A glider's wing spar is an aluminium tube (6061-T6), 80 mm wide, 40 mm high, with 3 mm walls. Where the strut holds it, the tube alone is too weak. Design a reinforcement for its upper and lower faces; one shape should serve both. Each glider takes four, so 400 a year.

Distances run along the spar from the wing's pivot. The strut's 12 mm bolt enters from below at 1,515 mm. A pad, 66 x 70 mm, lies under the spar there, held by 8 mm screws at 22 mm to each side of the bolt. The tube's lower wall has holes of 13 and 9 mm for them.

At 3 g the lift is 2.13 N per mm out to the tip at 3,135 mm, which bends the spar with 2.8 kN m at the bolt. Keep 1.5 against yield (276 MPa). The wing is closed, but damp may get in.

Bare, the tube would see 304 MPa at the bolt, above yield. A strip 70 x 4 mm, bonded above and below, brings the section through the bolt holes to about 176 MPa, a factor of 1.57. With 3 mm strips it would be around 200 MPa, which misses the 1.5.

The strip is the tube's own alloy, laser-cut from sheet. It is 1,000 mm long, from 1,040 to 2,040 mm. At the outer end the moment has fallen to 1.3 kN m, and the bare tube carries that at 139 MPa.

Full width is needed only over the middle 300 mm. From there each end tapers over 350 mm to 20 mm, so that the load passes into the glue gradually and does not peel the tip.

The holes of 13 and 9 mm are drilled in the spar's jig. On the upper face they serve nothing, but one part then fits both places, and the stress above allows for them.

The part in CadQuery (millimetres):

```python
"""Spar doubler."""

import cadquery as cq

doubler_x, doubler_l, doubler_w, doubler_t, doubler_taper, doubler_tip = 1540, 1000, 70, 4, 350, 20
strut_bolt_x = 1515
pad_screws = (-22, 22)
strut_holes = [([(strut_bolt_x, 0)], 13), ([(strut_bolt_x + s, 0) for s in pad_screws], 9)]


def make_spar_doubler():
    """Along x from the pivot; the same strip is bonded above and below the spar."""
    end, shoulder = doubler_l / 2, doubler_l / 2 - doubler_taper
    edge = [(end, doubler_tip / 2), (shoulder, doubler_w / 2), (-shoulder, doubler_w / 2), (-end, doubler_tip / 2)]
    doubler = (
        cq.Workplane("XY", origin=(doubler_x, 0, 0))
        .polyline(edge + [(-x, -y) for x, y in edge])
        .close()
        .extrude(doubler_t)
    )
    for spots, d in strut_holes:
        doubler = doubler.faces(">Z").workplane(origin=(0, 0, 0)).pushPoints(spots).hole(d)
    return doubler


result = make_spar_doubler()
```
